The front of each shoulder is a plain painted plastic barrel, 100 mm across, and it looks unfinished. I'd like a round cap that gives it a centre.

The barrel's end is flat over a 74 mm circle, and outside that its edge rounds away with a 13 mm radius. The flat has no holes, and none may be added, because a motor sits close behind it. Take the flat and its centre as datum.

The cap turns with the shoulder and touches nothing else. People will brush against it and wipe it down, so it shouldn't have edges that catch a sleeve. Indoor use. Make it for 200 a year, two on each robot.

With no holes allowed, the cap is bonded on, so its back is one flat face. It is 74 mm across and covers the whole flat, ending where the barrel's edge begins to round away.

The front rises from a thin rim to 8 mm near the middle, so that a sleeve can slide over it. A ring-shaped groove at 29 mm radius separates rim and dome, and a 15 mm recess, 1 mm deep, marks the centre. Left sharp, two edges would catch a sleeve: the recess's, which is nearly square and 1 mm high, and the groove's outer one, at 30 mm radius. Both are rounded to 0.5 mm.

I print it in PA12 and paint it. A mould would want it hollowed to an even wall of 2 to 3 mm, because 8 mm of solid plastic sinks as it cools, and 200 a year of a small trim part is a weak case for a tool. The disc is solid: it carries nothing, and a full back gives the adhesive its area.

The model, in FreeCAD:

```python
"""Shoulder cap."""

import math
import FreeCAD as App
import Part
from FreeCAD import Vector


def half_section(points):
    """The sketch (r, z) of a round piece; (r, z, radius) rounds that corner."""
    corners, edges = [], []
    for a, b, c in zip([points[-1], *points], points, [*points[1:], points[0]]):
        here, r = Vector(b[0], 0, b[1]), (*b, 0)[2]
        if not r:
            corners.append([here])
            continue
        back = (Vector(a[0], 0, a[1]) - here).normalize()
        on = (Vector(c[0], 0, c[1]) - here).normalize()
        half = back.getAngle(on) / 2
        corners.append([
            here + back * (r / math.tan(half)),
            here + (back + on).normalize() * (r / math.sin(half) - r),
            here + on * (r / math.tan(half)),
        ])
    for corner, following in zip(corners, [*corners[1:], corners[0]]):
        if len(corner) == 3:
            edges.append(Part.Arc(*corner).toShape())
        if (corner[-1] - following[0]).Length > 1e-6:
            edges.append(Part.LineSegment(corner[-1], following[0]).toShape())
    return Part.Face(Part.Wire(edges))


# The groove's outer edge and the recess's are rounded to 0.5, so that they don't catch a sleeve
cap = half_section([
    (0, 0), (37, 0), (36, 2, 1.5), (30, 3.5, 0.5), (29, 2.5), (28, 4.5, 1),
    (16, 7.5, 40), (7.5, 8, 0.5), (7.5, 7), (0, 7),
]).revolve(Vector(0, 0, 0), Vector(0, 0, 1), 360)

result = cap
Part.show(result)
```
